Two of these run the length of a hospital child cot's platform, one at each side, and carry the mattress mesh between the end frames.

Datum: the middle of the cot's length; heights from the underside of the tongues.

- Post axes at ±650 mm; posts 30 mm in diameter.
- From each post a steel tongue, 14 wide and 30 high, points inward to ±570 mm. The rail slides over it and is held by an M8 bolt from below at ±600 mm.
- Cross wires, 6 mm thick, are welded to the inner face with their centres at 31 mm.
- A latch bracket is welded under the middle.

Loads: 500 N spread along it, together with 554 N down at the middle; 122 N m of rocking at a tongue.

The tongues are painted, and so is the rail. Yearly need: 1200.

The rail has to be hollow to take the tongues, and deep to carry the latch at mid-span. Between the bolts the loads give 500 x 1200 / 8 + 554 x 1200 / 4 = 241 N m. Box tube 40 high, 20 wide and 2 thick, in S355, bears this at about 115 MPa.

Its bore is 16 x 36 mm. The tongue gets 1 mm at each side for paint, and 6 mm above it for the tube's weld seam. The tongue lies on the rail's floor, where the bolt draws the two together.

A 10 mm hole in the floor at ±600 mm gives each M8 bolt 2 mm of play for the welded frames' scatter. The upper wall stays whole.

At 1262 mm long, the rail stops 4 mm short of each post. Its top edge stands 4 mm above the cross wires, which leaves height for their welds. It is sawn and drilled in a jig.

CAD program (FreeCAD, mm):

```python
"""Long rail, along x. The origin is at its middle, 18 mm above the underside of the tongues."""

import FreeCAD as App
import Part
from FreeCAD import Vector

POST_X = 650
BOLT_HOLE = 10
BOLT_AT = 50
LONG_W, LONG_H, LONG_WALL, BOX_R = 20, 40, 2, 3
LONG_HALF = POST_X - 19


def rounded_bar(w, h, r, half):
    bar = Part.makeBox(2 * half, w, h, Vector(-half, -w / 2, -h / 2))
    return bar.makeFillet(r, [e for e in bar.Edges if e.BoundBox.XLength > half])


def box_tube(w, h, wall, half):
    outer = rounded_bar(w, h, BOX_R, half)
    inner = rounded_bar(w - 2 * wall, h - 2 * wall, BOX_R - wall, half)
    return outer.cut(inner)


bolt_holes = [
    Part.makeCylinder(BOLT_HOLE / 2, LONG_H, Vector(x, 0, -LONG_H))
    for x in (BOLT_AT - POST_X, POST_X - BOLT_AT)
]

result = box_tube(LONG_W, LONG_H, LONG_WALL, LONG_HALF).cut(bolt_holes)
Part.show(result)
```
